- Closes the underside of a drone's motor pod, carries the motor controller and gets rid of its heat.
- Datum: the rotor's axis, x outward along the arm.
- The pod's underside is a 41 mm radius about the axis, cut to 64 mm width. Inward it runs to x -60, narrowing from x -48 to 42 mm; the corners at x -48 are rounded to a 10 mm radius.
- M3 threads in the pod, 7 mm deep: x -43 and 8, y ±27.
- Controller: potted, 56 x 38 mm, 70 g, centred at x -10, with M3 threads 6 mm deep on a 40 x 24 mm pattern. It sits on a 0.5 mm thermal pad and takes up to 31 A.
- Outdoors in the rotor's downwash; rain that gets in must run out.
- It comes off for service.
- Make 240 a year.

Heat decides the material. The controller is potted, so its base is the way out for the heat, and a flat aluminium plate in the downwash takes it straight to the air. I use 2 mm 5052 sheet, laser-cut and anodised for use in the rain. It needs no bends, so the controller's seat stays flat.

The outline follows the pod's underside, set in by 0.3 mm all round, so that no edge stands proud. With M3 x 8 screws, 2 mm of plate leaves 6 mm in the pod's 7 mm threads. Through plate and thermal pad, 5.5 mm reaches into the controller's 6 mm threads. One screw length serves both.

All nine holes are 3.4 mm: four for the pod, four for the controller, and one at x 28, beyond the controller's end, that drains the pod.

The model, in OpenSCAD:

```openscad
// Pod cover.

$fn = 96;

CLEAR_3 = 3.4;
POD_W = 64;
POD_R_BOTTOM = 41;
POD_SHOULDER = -48;
POD_BACK = -60;
POD_BACK_W = 42;
POD_FILLET = 10;
COVER_T = 2;
COVER_GAP = 0.3;
COVER_DRAIN_X = 28;
COVER_SCREWS = [for (x = [-43, 8], y = [-27, 27]) [x, y]];
ESC_X = -10;
ESC_SCREWS = [for (x = [-20, 20], y = [-12, 12]) [ESC_X + x, y]];
eps = 0.01;

module pod_plan(radius) {
    // Rounded shoulder between the straight side and the tapered back
    turn = atan2((POD_W - POD_BACK_W) / 2, POD_SHOULDER - POD_BACK);
    centre = [POD_SHOULDER + POD_FILLET * tan(turn / 2), POD_W / 2 - POD_FILLET];
    steps = 16;
    side = concat(
        [[0, POD_W / 2]],
        [for (i = [0:steps])
            let (a = 90 + turn * i / steps)
            centre + POD_FILLET * [cos(a), sin(a)]],
        [[POD_BACK, POD_BACK_W / 2]]
    );

    intersection() {
        union() {
            polygon(concat(
                side,
                [for (i = [len(side) - 1:-1:0]) [side[i][0], -side[i][1]]]
            ));
            circle(radius, $fn = 240);
        }
        square([200, POD_W], center = true);
    }
}

module cover() {
    difference() {
        linear_extrude(COVER_T)
            offset(delta = -COVER_GAP)
                pod_plan(POD_R_BOTTOM);
        for (p = concat(COVER_SCREWS, ESC_SCREWS, [[COVER_DRAIN_X, 0]]))
            translate([p[0], p[1], -eps])
                cylinder(d = CLEAR_3, h = COVER_T + 2 * eps);
    }
}

cover();
```
